- The ring is the loose mass of a torsional damper on the nose of a six-cylinder diesel crankshaft. It rides on rubber and resists the shaft's twisting vibration, so it needs as much inertia about the shaft as the room gives.
- Datum: the shaft's axis and the front face of the gear cover.
- Inside it lies a rubber ring, 254 mm across and 45 mm wide, from 8 to 53 mm ahead of the cover. Rubber and ring are bonded over the full width.
- Behind it, cover bolt heads stand 6.4 mm off the cover, 164 mm from the axis.
- Beside it, the belt idler's arm swings to within 170 mm of the axis. The idler itself begins 76 mm ahead of the cover.
- It turns at 1,500 rpm every day, in the open, with some drips.
- 50 a year.

Inertia rises with the square of the radius, so the ring goes out as far as the idler's arm allows. At 330 mm across it keeps 5 mm from the arm at the end of its swing.

The bore is 254 mm, to meet the rubber. The width is the rubber's 45 mm, so the whole bore is bonded, and the back face clears the bolt heads by 1.6 mm.

Cast iron puts plenty of mass into that section: 1.56 L × 7.2 = 11.2 kg. The inertia is ½ × 11.2 × (0.165² + 0.127²) = 0.24 kg m². Rim speed is 26 m/s, and the hoop stress 7,200 × 26² = 4.9 MPa, which is low for iron.

Sand casting suits 50 a year and leaves the middle open; a solid disc would lose 16 kg there as chips. The ring is then turned all over, which makes the bore run true with the rim, and balanced. The outer corners have 3 mm chamfers.

The part in OpenSCAD (millimetres):

```openscad
// Damper ring. X runs forward along the shaft's axis; the front face of the gear cover is at X = 1292.

$fn = 360;

DAMPER_X = [1300, 1345];
DAMPER_R = 165;
DAMPER_RUBBER_R = [122, 127];

// Revolves a profile of [radius, place along the axis] about the X axis.
module turned_x(profile) {
    rotate([90, 0, 90])
        rotate_extrude()
            polygon(profile);
}

x0 = DAMPER_X[0];
x1 = DAMPER_X[1];
bore = DAMPER_RUBBER_R[1];

turned_x([
    [bore, x0],
    [DAMPER_R - 3, x0],
    [DAMPER_R, x0 + 3],
    [DAMPER_R, x1 - 3],
    [DAMPER_R - 3, x1],
    [bore, x1]
]);
```
